- Purpose: a place to tie down the motor leads that run outside a robot's turret.
- Seat: a milled ledge on the iron turret, 176 mm long and 28 mm deep, with a wall behind part of it. It has M8 threads 68 mm either side of its middle.
- Ties are wanted at two places, 30 mm from the middle toward one end and 45 mm toward the other.
- Load: the pull of a few leads up to 16 mm across, and now and then a fitter's hand.
- Factory air, dust and splashes; in plain view.
- 800 a year.

Nothing here calls for a formed part, so it is a flat strip: 170 x 24 mm, laser-cut from 6 mm S235. It lies within the ledge on all sides, and its 4 mm corners don't catch a sleeve or a lead.

Two 9 mm holes at 68 mm from the middle take M8 screws. Two 6 mm holes, at 30 and 45 mm, are for the ties. The strip lies flat on the ledge, though, so a washer has to go under it at each screw before a tie can pass beneath. From hole to edge there are 9 mm of steel, far more than a tie can tear.

The strip has no threads and no fits, so it is tumbled to break the laser's edges and then painted all over, without masking.

The model, in FreeCAD:

```python
"""Cable bar."""

import FreeCAD as App
import Part
from FreeCAD import Vector

CLEARANCE = {3: 3.4, 4: 4.5, 5: 5.5, 6: 6.6, 8: 9, 10: 11, 12: 13.5, 16: 17.5}

BAR_SIZE = (170, 24, 6)
BAR_SCREWS = [(-68, 0), (68, 0)]
HOLES = ((CLEARANCE[8], BAR_SCREWS), (6, [(-30, 0), (45, 0)]))  # across, spots

width, height, thick = BAR_SIZE
plate = Part.makeBox(width, height, thick, Vector(-width / 2, -height / 2, 0))
plate = plate.makeFillet(4, [e for e in plate.Edges if e.BoundBox.ZLength > thick / 2])

holes = [
    Part.makeCylinder(across / 2, thick + 2, Vector(x, y, -1))
    for across, spots in HOLES
    for x, y in spots
]

result = plate.cut(holes)
Part.show(result)
```
